In a slurry pump this part separates the slurry from an oil chamber and holds the standing half of the shaft's mechanical seal.

Datum: the casing face it seats on, plus toward the motor. The casing offers a 136 mm bore, 10 mm deep, and six M6 threads on a 150 mm circle. The impeller's back vanes turn at −10 mm. The shaft is 28 mm up to +20 mm, where it steps up to 42 mm. The seal's turning half, 49 mm across, runs from −9 to +6 mm; its standing half is 52 mm across and 9 mm long, from +6 mm. Oil must reach the seal's faces from behind. A boss in the chamber ends at +22 mm. Two plugged M10 × 1 oil holes, opposite each other and 59 mm from the axis, run straight into the chamber from the motor's side.

At 30 m depth and full delivery the slurry side stands 5.5 bar above the chamber. The part comes out whenever the seal is changed. Thirty a year.

Nearly every surface is round and must share the shaft's axis, so the plate is turned from C45 bar in one piece.

A spigot in the 136 mm bore centres it, with a groove for a 3 mm O-ring. The flange is 168 mm across and 8 mm thick, which leaves the back vanes 2 mm. Six countersunk M6 screws keep its wet face flush for the same reason. Pressure pushes the plate onto its seat, so the screws only hold it in place.

The O-ring and silt hold the spigot, so when the seal is changed the plate is driven off from behind. With the oil drained and the six screws out, an 8 mm rod through each oil hole lands 55 to 63 mm from the axis, on the spigot's flat end, which runs from 44 to 67 mm. Tapped by turns, the rods bring the plate off evenly, and the flange needs no forcing threads.

The seal's turning half runs in a 68 mm pocket, wide enough for slurry to move round it. The standing half sits in a 52 mm bore against a shoulder. The hole through that shoulder is 40 mm, so oil passes the 28 mm shaft to the faces.

Round the pocket the plate is 17 mm thick, and at the hub it ends at +18 mm, 4 mm short of the boss and 2 mm short of the shaft's step.

CAD program (OpenSCAD, mm):

```openscad
// Seal plate. The oil behind it wets the mechanical seal's faces from inside, and takes up what they weep; the back vanes run close under it.
// The casing face that it seats on lies at z = 68 (OIL_LOW), and +z points toward the motor.

$fn = 96;
eps = 0.01;

CLEAR_M6 = 6.6;  // bolt holes
SEAL_HEAD = [49, 15];
SEAL_SEAT = [52, 9];
SEAL_POCKET = 68;
SHAFT_HOLE = 40;
// closes the oil chamber and carries the mechanical seal's seat
SEAL_PLATE_D = 168;
SEAL_PLATE_T = 8;
SEAL_REGISTER = 136;
SEAL_SPIGOT_H = 9;
SEAL_PLATE_PCD = 150;
PLATE_GROOVE = [4, 2.5];  // width, depth
IMPELLER_BACK = 58;
BACK_GAP = 2;
SHIM_T = 1;
SEAL_LOW = IMPELLER_BACK + SHIM_T;
NECK_LOW = SEAL_LOW + SEAL_HEAD[1];
OIL_LOW = IMPELLER_BACK + BACK_GAP + SEAL_PLATE_T;

LEAD_IN = 1;

PLATE_GROOVE_Z = OIL_LOW + 4;  // its middle
COUNTERSINK = 13.6;  // for ISO 10642 M6

// From the wet face into the mechanical seal's pocket and seat; and from the top out over the spigot to the flange.
module seal_plate_profile() {
    low = OIL_LOW - SEAL_PLATE_T;
    pocket = SEAL_POCKET / 2;
    seat = SEAL_SEAT[0] / 2;
    spigot = SEAL_REGISTER / 2 - 0.05;
    shoulder = NECK_LOW + SEAL_SEAT[1];
    deck = OIL_LOW + SEAL_SPIGOT_H;
    top = shoulder + 3;

    polygon([
        [pocket + 1, low],
        [pocket, NECK_LOW - 2],
        [pocket - 2, NECK_LOW],
        [seat + LEAD_IN, NECK_LOW],
        [seat, NECK_LOW + LEAD_IN],
        [seat, shoulder],
        [SHAFT_HOLE / 2, shoulder],
        [SHAFT_HOLE / 2, top],

        [pocket + 1, top],
        [pocket + 1 + top - deck, deck],
        [spigot - 0.5, deck],
        [spigot, deck - 0.5],
        [spigot, OIL_LOW],
        [SEAL_PLATE_D / 2, OIL_LOW],
        [SEAL_PLATE_D / 2, low + 1],
        [SEAL_PLATE_D / 2 - 1, low]
    ]);
}

// Countersunk from below, with the wet face at z = 0.
module screw_hole() {
    translate([0, 0, -eps]) {
        cylinder(d = CLEAR_M6, h = SEAL_PLATE_T + 2 * eps);
        cylinder(r1 = COUNTERSINK / 2 + eps, r2 = 0, h = COUNTERSINK / 2 + eps);
    }
}

difference() {
    rotate_extrude($fn = 240)
        difference() {
            seal_plate_profile();
            translate([SEAL_REGISTER / 2, PLATE_GROOVE_Z])
                square([2 * PLATE_GROOVE[1], PLATE_GROOVE[0]], center = true);
        }

    for (k = [0:5])
        rotate([0, 0, 30 + 60 * k])
            translate([SEAL_PLATE_PCD / 2, 0, OIL_LOW - SEAL_PLATE_T])
                screw_hole();
}
```
